Behind the nut, a guitar's head has an open trough that leads a key to the neck's adjusting rod. It needs a lid. Datum: the nut's rear face, on the head's centreline and front face.
- The trough is 8 mm wide and ends 24.5 mm from the nut.
- The head is mahogany, about 46 mm wide at the nut.
- Grooves for the outer strings start 22 mm from the nut, 11 mm either side of the centreline, and widen from there.
- The two middle strings cross overhead. They are 6.7 mm above the face at the nut and only 3 mm above it 35 mm further on.
- The lid comes off with a screwdriver and must not buzz.
- It is in plain view; 2,000 a year.

The strings set the thickness. Black ABS sheet of 2 mm leaves about 1.5 mm under the middle strings where they cross its edge, and countersunk screws keep the heads out of their way.

The lid ends 35 mm from the nut, 10.5 mm beyond the trough, so one screw can sit on the centreline in solid wood, 31.5 mm from the nut. The other two are 5.5 mm from the nut and 8.2 mm to either side, clear of the 8 mm trough. Three spread screws hold it flat against buzzing.

From 27 mm wide at the nut it tapers to an R6.5 tip, which keeps it largely clear of the string grooves. The outline is routed, since a laser would melt the edge of the ABS and give off toxic fumes; then the 2.4 mm holes are drilled and countersunk to 4 mm. A flat shape like this needs no mould.

The model, in CadQuery:

```python
"""Rod cover."""

import math

import cadquery as cq

ROD_COVER_W, ROD_COVER_L, ROD_COVER_R, ROD_COVER_T = 27, 35, 6.5, 2
ROD_COVER_SCREWS = [(0, 31.5), (-8.2, 5.5), (8.2, 5.5)]
ROD_COVER_CLEAR, ROD_COVER_SINK = 2.4, 4

# Point where the sloping side meets the round end tangentially
centre_y = ROD_COVER_L - ROD_COVER_R
dx, dy = ROD_COVER_W / 2, centre_y - 1.5
dist = math.hypot(dx, dy)
side = math.sqrt(dist**2 - ROD_COVER_R**2)
tx = ROD_COVER_R * (ROD_COVER_R * dx + side * dy) / dist**2
ty = centre_y + ROD_COVER_R * (side * dx - ROD_COVER_R * dy) / dist**2

cover = (
    cq.Workplane("XY")
    .moveTo(-ROD_COVER_W / 2, 0.5)
    .lineTo(ROD_COVER_W / 2, 0.5)
    .lineTo(ROD_COVER_W / 2, 1.5)
    .lineTo(tx, ty)
    .threePointArc((0, ROD_COVER_L), (-tx, ty))
    .lineTo(-ROD_COVER_W / 2, 1.5)
    .close()
    .extrude(ROD_COVER_T)
    .faces(">Z")
    .workplane(origin=(0, 0, 0))
    .pushPoints(ROD_COVER_SCREWS)
    .cskHole(ROD_COVER_CLEAR, ROD_COVER_SINK, 90)
)

result = cover
```
